Please design the wall that closes the tank bay of a spraying drone at the front and, as the same part, at the back.

It stands between two rails, 276 mm apart and 60 mm high. The datum is the plane that faces the tank, at the rails' mid-height. Each rail has two M4 threads in its inner wall, 16 mm behind that plane and 19.5 mm above and below mid-height. The part must not stand above the rails, because the tank's shoulder and a deck lie there. In the rear position a battery 230 mm wide begins 10 mm behind the plane. Beside it, at the rails, there is room to 34 mm. In the front position a flange 260 mm wide hangs 5 mm behind the plane.

The wall steadies a full tank of 21.6 kg. On a 15-degree slope the tank leans on it with 55 N, spread over its width. Spray and rinse water reach it. Yearly need: 4,800.

A flat wall with a foot at each rail is a sheet-metal channel: 2 mm 5052-H32, laser-cut, bent twice and powder-coated against the spray.

The back is 275.6 mm wide and 56 mm high, which leaves 2 mm to the rails' edges above and below. The legs run 26 mm back along the rails, away from the tank. They hold the 4.5 mm screw holes and stay within the 34 mm beside the battery. The back itself is only 2 mm deep, so it clears the battery by 8 mm and the flange by 3 mm.

The width over the legs leaves room for the coating. With the full 276 mm, about 0.08 mm of powder on each leg would make it 276.16 mm, 0.16 mm too wide for the rails. The 275.6 mm, folded to +0/−0.4 mm, leave at least 0.12 mm at each rail once it is coated; the screws draw the legs against the rails.

A window of 68 × 28 mm in the middle leaves 28 mm of height there. Even if the ends were free to turn, 55 N × 276 mm / 8 = 1.9 N m would give about 100 MPa in that section, roughly half the yield. The inner bend radius is one sheet thickness.

The model, in build123d:

```python
"""Divider. Front and back wall of the tank bay."""

import math
from build123d import *

SIDES = (1, -1)
CLEAR = {3: 3.4, 4: 4.5, 5: 5.5, 6: 6.6}
RAIL_W = 40
RAIL_OUT = 178
RAIL_IN = RAIL_OUT - RAIL_W
RAIL_ROW = 19.5  # screw rows above and below the middle of a rail
DIVIDER_T, DIVIDER_H, DIVIDER_LEG, DIVIDER_HOLE = 2, 56, 26, 16
DIVIDER_PLAY = 0.2  # at each rail, before the powder coat; fold the width to +0/-0.4


def sin(degrees):
    return math.sin(math.radians(degrees))


def tan(degrees):
    return math.tan(math.radians(degrees))


def place(origin, z=(0, 0, 1), x=None):
    return Location(Plane(Vector(origin), x_dir=x, z_dir=z))


def spot(location, x=0, y=0, z=0):
    return (location * Pos(x, y, z)).position


def way(location, x=0, y=0, z=0):
    return spot(location, x, y, z) - location.position


def both_sides(points):
    """A closed outline from the points of its +X half."""
    return [*points, *((-p[0], *p[1:]) for p in reversed(points))]


def corners(points, closed=True):
    """The lines and arcs through points (x, y) or (x, y, corner radius)."""
    marks = []
    for k, p in enumerate(points):
        here = Vector(*p[:2])
        if len(p) < 3 or not p[2]:
            marks.append([here])
            continue
        back, on = ((Vector(*q[:2]) - here).normalized() for q in (points[k - 1], points[(k + 1) % len(points)]))
        half = back.get_angle(on) / 2
        marks.append([here + back * (p[2] / tan(half)), here + (back + on).normalized() * (p[2] / sin(half) - p[2]), here + on * (p[2] / tan(half))])
    edges = []
    for k, mark in enumerate(marks):
        if len(mark) == 3:
            edges.append(Edge.make_three_point_arc(*mark))
        following = marks[(k + 1) % len(marks)][0]
        if (closed or k + 1 < len(marks)) and (following - mark[-1]).length > 1e-4:
            edges.append(Edge.make_line(mark[-1], following))
    return edges


def outline(points, plane=Plane.XY):
    """A sketch face on the plane, facing the way the plane does."""
    area = sum(a[0] * b[1] - b[0] * a[1] for a, b in zip(points, [*points[1:], points[0]]))
    face = Face(Wire(corners(points if area > 0 else points[::-1])))
    return plane.location * face


def oblong(x0, x1, y0, y1, r=0):
    return [(x0, y0, r), (x1, y0, r), (x1, y1, r), (x0, y1, r)]


def turned(profile, mode=Mode.ADD, at=Location()):
    """Revolves a profile of (radius, height) about Z."""
    return revolve(at * outline(profile, Plane.XZ), Axis(at.position, way(at, z=1)), mode=mode)


def block(points, z0, z1, draft=0, mode=Mode.ADD, plane=Plane.XY):
    """An outline at z0, extruded to z1 and narrowing on the way."""
    up = 1 if z1 > z0 else -1
    prism = extrude(outline([(x, up * y, *r) for x, y, *r in points]), abs(z1 - z0), taper=draft, mode=Mode.PRIVATE)
    return add(plane.location * place((0, 0, z0), (0, 0, up), (1, 0, 0)) * prism, mode=mode)


def rod(start, along, d, length, mode=Mode.ADD):
    return turned([(0, 0), (d / 2, 0), (d / 2, length), (0, length)], mode, place(start, along))


def channel(half, leg, t):
    """The section of a sheet channel, bent on a radius of one thickness: its back on y = 0, its legs toward +Y."""
    return both_sides([(half, 0, 2 * t), (half, leg), (half - t, leg), (half - t, t, t)])


DIVIDER_WINDOW = oblong(-34, 34, -14, 14, 12)

with BuildPart() as divider:
    block(channel(RAIL_IN - DIVIDER_PLAY, DIVIDER_LEG, DIVIDER_T), -DIVIDER_H / 2, DIVIDER_H / 2)
    for z in SIDES:
        rod((-RAIL_OUT, DIVIDER_HOLE, z * RAIL_ROW), (1, 0, 0), CLEAR[4], 2 * RAIL_OUT, Mode.SUBTRACT)
    block(DIVIDER_WINDOW, -DIVIDER_T, 0, mode=Mode.SUBTRACT, plane=Plane.XZ)

result = divider.part
```
